We need 400 posts a year for the sprung clamp that holds a syringe down on a laboratory pump; the post slides and turns in a bronze guide of 8.00 mm bore and through an O-ring of 7.5 mm bore. With heights counted from the deck, the guide reaches from −6 to 31 mm, the clamp's arm (5.5 mm thick, 5.2 mm hole) has its underside at 38.5 mm on the smallest barrel and is held by a knob with an M5 thread 10 mm deep, and at the bottom an M5 × 10 screw holds a 1.5 mm disc that carries the spring. To park the clamp, the disc's underside rests on a ledge at −11.5 mm, where the arm must stand at least 39.3 mm above its lowest working height; the largest barrel pushes the arm up with 30 N, 27 mm from the post's axis, and spilled reagents and 70% ethanol reach the upper end.

Parking sets the length. On the ledge the post's lower end stands at −10 mm, so a body 89 mm long puts the arm at 79 mm, 40.5 mm above its working height and 1.2 mm more than needed. The post still fills the whole guide there.

It is turned from 303 stainless, ground to 7.96 mm and passivated. Grinding holds the 0.04 mm of play in the guide and gives the O-ring a smooth surface to run on.

The upper end steps down to an M5 stub 14 mm long: 5.5 mm for the arm and 8.5 mm for the knob. A neck of 3.8 mm, 2 mm long, gives the threading tool its run-out and lets the arm sit flat on the shoulder. The arm's load bends this joint with 30 × 27 = 810 N mm. Even if the neck took all of it, that would be 32 × 810 / (π × 3.8³) = 150 MPa.

The lower end is tapped M5 for 10.5 mm, 2 mm deeper than the screw enters.

CAD program (CadQuery, mm):

```python
"""Clamp post, upright, with z = 0 at its lower end.

POST_BOTTOM and ARM_Z count from the deck, with the clamp on the smallest barrel.
"""

import cadquery as cq

PITCH = {3: 0.5, 4: 0.7, 5: 0.8, 6: 1, 8: 1.25}
POST_D = 8
POST_PLAY = 0.04
POST_BOTTOM = -50.5
ARM_Z = 38.5
POST_STUB = 14


def tapped(part, face, d, depth):
    """Blind metric thread, drilled three pitches deeper."""
    return (
        part.faces(face)
        .workplane(origin=(0, 0, 0))
        .cboreHole(d - PITCH[d], d, depth, depth + 3 * PITCH[d])
    )


POST_L = ARM_Z - POST_BOTTOM

post = (
    cq.Workplane("XY")
    .circle((POST_D - POST_PLAY) / 2)
    .extrude(POST_L)
    .edges("%CIRCLE")
    .chamfer(0.3)
)
post = post.union(cq.Workplane("XY", origin=(0, 0, POST_L)).circle(3.8 / 2).extrude(2))
post = post.union(
    cq.Workplane("XY", origin=(0, 0, POST_L + 2))
    .circle(5 / 2)
    .extrude(POST_STUB - 2)
    .faces(">Z")
    .edges()
    .chamfer(0.5)
)
post = tapped(post, "<Z", 5, 10.5)

result = post
```
